A helper steers a walking exoskeleton by two upright tube handles. The left one ends in an open tube above its rubber grip, and this part closes it.

- Tube: 19.05 mm outside, standing 20 mm above the grip's top face, which is the datum.
- Grip: 32 mm across. The fitting should not stand out beyond it, as the hand slides up against it.
- It must stay on when pulled or twisted by hand, yet come off for a change of grip.
- Touched all day indoors and wiped with disinfectant; no sharp edges.
- 60 a year.

At 60 a year a mould is not worth making, so the fitting is printed in PA12 powder and painted. It is a cap with a 19.3 mm bore that slips over the tube and stops on its end, 20 mm up. It starts 0.5 mm above the grip and so never rubs on it.

The collar is 28 mm across, 2 mm inside the grip all round. Its 4.35 mm wall holds a 4 mm long M3 threaded insert, 9 mm above the datum. A 6 mm long set screw in the insert stands with its end in a hole in the tube: back it out, and the fitting lifts off.

A screw that only presses on a smooth tube does not hold against a hand. It pushes the insert back out the way it went in, so count on no more than about 200 N. At a friction of 0.2 on screw and bore, that holds 2 × 0.2 × 200 = 80 N of pull or 0.8 N m of twist, and a hand manages some 150 N and 2 N m. So the tube's designer is asked for a 3.5 mm hole through the 2 mm wall, 11 mm below the tube's end, on the side away from the other handle. The screw goes in until it is 0.5 mm below the collar's face; its end then reaches right through the wall, and thread locker keeps it there.

The twist loads the screw more than the pull does, with 2 / 0.0095 = 210 N at the tube's surface. That is just past the inner end of the insert and tilts it, so only some 1.5 mm of its length count. At 4 mm across and 45 MPa for PA12, it holds 4 × 1.5 × 45 = 270 N.

Above the tube the part narrows to a solid 22 mm peg that ends at 41 mm with a 3 mm radius. The peg is plain, with no flat and no cross holes. Nothing on this handle uses them, their edges are sharp, and a cloth does not reach into the holes. The collar's lower edge has a 1 mm radius, as a hand that slides up the grip meets it.

CAD program (CadQuery, mm):

```python
"""End fitting. Closes the left handle."""

import cadquery as cq

TUBE_D = 19.05
TUBE_STUB = 20
COLLAR_SCREW_Z = 9

BORE_R = (TUBE_D + 0.25) / 2

fitting = (
    cq.Workplane("XZ")
    .polyline([(BORE_R, 0.5), (14, 0.5), (14, 22), (11, 23), (11, 41), (0, 41), (0, TUBE_STUB), (BORE_R, TUBE_STUB)])
    .close()
    .revolve(360, (0, 0), (0, 1))
)
fitting = fitting.faces("<Z").edges(cq.selectors.RadiusNthSelector(-1)).fillet(1)
fitting = fitting.edges(cq.selectors.RadiusNthSelector(-1)).edges(">Z").fillet(2)
fitting = fitting.faces(">Z").edges().fillet(3)

# for the insert; its set screw ends in a hole in the tube
screw_hole = cq.Workplane("YZ", origin=(-14, 0, COLLAR_SCREW_Z)).circle(4 / 2).extrude(6)

result = fitting.cut(screw_hole)
```
